A robot's drive wheel must run in its own bearings and take only torque from its gearbox. Design the shaft between them. Distances run outward along the axle from the gearbox flange.

- Bearings: two 6004 (20 x 42 x 12) side by side from 8 to 32 mm; inner ring shoulders 27 mm across. Both rings sit tight.
- Gearbox shaft: 12 mm, reaching 25 mm, with a 4 mm key from 6 to 20 mm that stands 1.5 mm proud. The gearbox face ends at 3 mm.
- Wheel hub: 20 mm bore from 59 to 79 mm, 6 x 6 x 16 mm key.
- A loose spacer fills 32 to 59 mm. A washer and one M8 screw clamp hub, spacer and inner rings together.
- Load: 159 N at the tyre's middle, 59 mm out; 15 N m peak, reversing.
- 80 a year.

The shaft is hollow at one end and tapped M8 at the other: a 12 mm socket, 24 mm deep, swallows the gearbox shaft inside the bearings, which keeps the drive short. C45 suits it, turned from bar with ground bearing seats.

At peak torque the gearbox key presses with 15,000 / 6.75 = 2.2 kN on 14 x 1.5 mm, or 106 MPa, which C45 bears. Bending is small: 159 N x 27 mm on a 20 mm section gives 5.5 MPa at the bearings' outer edge.

A 26 mm collar locates the inner rings and stays inside their 27 mm shoulder. The seats measure 20.012 mm for a tight fit; beyond them the shaft drops to 19.98 mm, so spacer and wheel slide on. It ends 1 mm short of the hub's face, so the washer clamps the hub and not the shaft.

The socket's keyway is blind. It is cut with a slotting tool, and a 5 mm cross hole at its end gives the tool somewhere to run out.

The part in FreeCAD (millimetres):

```python
"""Wheel shaft. z runs outward from its inner end, which lies 4.5 mm out from the gearbox flange."""

import math
import FreeCAD as App
import Part
from FreeCAD import Vector

BEARING_BORE = 20
BEARING_W = 12
GEARBOX_SHAFT_D = 12
COLLAR_D = 26
COLLAR_L = 3.5
SHAFT_L = 73.5
SOCKET_L = 24
SOCKET_KEY_L = 17
KEY_W, KEY_L, KEY_AT, KEY_DEPTH = 6, 16, 64, 3.5  # DIN 6885 A
SOCKET_KEY_W = 4
SOCKET_KEY_TO = 7.8
RUN_OUT_D, RUN_OUT_Z = 5, SOCKET_KEY_L + 0.5  # the cross hole in which the blind keyway ends
SEAT_GRIP = 0.012
HUB_PLAY = 0.02
UP = Vector(0, 0, 1)
DOWN = Vector(0, 0, -1)


def tan(angle):
    return math.tan(math.radians(angle))


def turned(*corners):
    """Revolves a half section, given as (radius, z), about z."""
    points = [Vector(x, 0, z) for x, z in corners]
    section = Part.Face(Part.makePolygon(points + points[:1]))
    return section.revolve(Vector(0, 0, 0), UP, 360)


def drill(shape, d, place, way, depth):
    """A hole that runs in from the given place, whose way points out of the part."""
    return shape.cut(Part.makeCylinder(d / 2, depth + 1, place + way, way * -1))


def blind_hole(shape, d, place, way, depth, pilot=None, pilot_depth=None):
    """A hole with its drill point; a tapped one has its thread at d and a deeper pilot."""
    shape = drill(shape, d, place, way, depth)
    if pilot:
        shape = drill(shape, pilot, place, way, pilot_depth)
    pilot, pilot_depth = pilot or d, pilot_depth or depth
    return shape.cut(Part.makeCone(pilot / 2, 0, pilot / 2 / tan(59), place - way * pilot_depth, way * -1))


def lead_in(shape, d, place, way):
    """The chamfer at the mouth of a bore."""
    return shape.cut(Part.makeCone(d / 2 + 0.5, d / 2, 0.5, place, way * -1))


def keyway(x):
    """The round-ended pocket for the wheel's key, with its floor at x."""
    w, a = KEY_W / 2, (KEY_L - KEY_W) / 2
    low, high = KEY_AT - a, KEY_AT + a
    slot = Part.Wire([
        Part.LineSegment(Vector(x, w, low), Vector(x, w, high)).toShape(),
        Part.Arc(Vector(x, w, high), Vector(x, 0, high + w), Vector(x, -w, high)).toShape(),
        Part.LineSegment(Vector(x, -w, high), Vector(x, -w, low)).toShape(),
        Part.Arc(Vector(x, -w, low), Vector(x, 0, low - w), Vector(x, w, low)).toShape(),
    ])
    return Part.Face(slot).extrude(Vector(KEY_W, 0, 0))


def make_wheel_shaft():
    r, seats = BEARING_BORE / 2, COLLAR_L + 2 * BEARING_W
    tight, free = r + SEAT_GRIP / 2, r - HUB_PLAY / 2
    inner_end, outer_end = Vector(0, 0, 0), Vector(0, 0, SHAFT_L)
    # k6 under the bearings, g6 under spacer and wheel
    shaft = turned((0, 0), (COLLAR_D / 2, 0), (COLLAR_D / 2, COLLAR_L), (tight, COLLAR_L), (tight, seats), (free, seats + 0.5), (free, SHAFT_L - 0.8), (r - 0.8, SHAFT_L), (0, SHAFT_L))
    shaft = blind_hole(shaft, GEARBOX_SHAFT_D, inner_end, DOWN, SOCKET_L)
    shaft = lead_in(shaft, GEARBOX_SHAFT_D, inner_end, DOWN)
    shaft = drill(shaft, RUN_OUT_D, Vector(r, 0, RUN_OUT_Z), Vector(1, 0, 0), r - 2)
    shaft = shaft.cut(Part.makeBox(SOCKET_KEY_TO, SOCKET_KEY_W, SOCKET_KEY_L, Vector(0, -SOCKET_KEY_W / 2, 0)))  # DIN 6885 keyway for the gearbox shaft
    shaft = shaft.cut(keyway(r - KEY_DEPTH))
    shaft = blind_hole(shaft, 8, outer_end, UP, 19, 6.8, 23)
    return shaft.removeSplitter()


result = make_wheel_shaft()
Part.show(result)
```
